A webcam has to ride on the horn of a tilt servo whose axis is level. The horn is a 20 mm disc with a 6 mm pilot and M3 holes on a 14 mm circle. The webcam's clip ends in a flat foot without screw holes, 40 mm wide, 27 mm long and 5 mm thick. Its hinge lies 8 mm beyond the foot's upper shoulder, in a knuckle 26 mm wide. The foot stands above the horn, on the servo's side, and the webcam should stay close to the pan axis, which lies inboard of the horn. Webcam and arm weigh about 75 g, and the servo stalls at 0.34 N m. Classes swap webcams by hand. 200 a year.

With no holes in the foot, I strap it to a flat blade with two 4 mm cable ties, which a class can cut and replace. The arm is one strip of 2 mm 5052 aluminium, 40 mm wide like the foot, laser-cut, bent once and powder-coated.

The lower part sits on the horn with a 6.4 mm pilot hole and two screws. The bend comes 10 mm above the axis, at the edge of the disc, so that the foot starts just above it. From there the blade leans 19° inboard, which brings the hinge 36 × sin 19° = 12 mm nearer the pan axis. It is 28 mm long and ends level with the foot's shoulder, so each tie wraps over both.

The tie slots lie 15.3 mm either side of the middle. There the ties pass outside both the horn and the 26 mm knuckle.

The part in build123d (millimetres):

```python
"""Camera arm."""

import math
from build123d import *

M3_HOLE = 3.4
SHEET_T, BEND_R = 2, 2
PILOT_PLAY = 0.4
HORN_PILOT = 6
HORN_PCD = 14
ARM_W, ARM_BELOW, ARM_KNEE, ARM_BLADE, ARM_LEAN, ARM_CORNER = 40, 11, 10, 28, 19, 3
TIE_Y, TIE_Z, TIE_SLOT = 15.3, 2.5, (4.6, 2)


def bent_strip(plane, *middle_line):
    """The section of a bent sheet, from the corners of its middle line."""
    with BuildSketch(plane) as section:
        with BuildLine():
            FilletPolyline(*middle_line, radius=BEND_R + SHEET_T / 2)
        trace(line_width=SHEET_T)
    return section.sketch


BLADE = Pos(0, 0, ARM_KNEE) * Rot(0, -ARM_LEAN, 0)  # the face that the webcam's foot lies on, z along it

knee = (SHEET_T / 2, ARM_KNEE + SHEET_T / 2 * math.tan(math.radians(ARM_LEAN / 2)))
tip = (BLADE * Pos(SHEET_T / 2, 0, ARM_BLADE)).position
with BuildPart() as arm:
    extrude(bent_strip(Plane.XZ, (SHEET_T / 2, -ARM_BELOW), knee, (tip.X, tip.Z)), ARM_W / 2, both=True)
    corners = arm.edges().filter_by(lambda e: abs(e.length - SHEET_T) < 0.01).group_by(Axis.Z)
    fillet(corners[0] + corners[-1], ARM_CORNER)
    with BuildSketch(Plane.YZ):
        Circle((HORN_PILOT + PILOT_PLAY) / 2)
        with GridLocations(HORN_PCD, 0, 2, 1):
            Circle(M3_HOLE / 2)
        with Locations((-TIE_Y, TIE_Z), (TIE_Y, TIE_Z)):
            Rectangle(*TIE_SLOT)
    extrude(amount=SHEET_T, mode=Mode.SUBTRACT)

result = arm.part
```
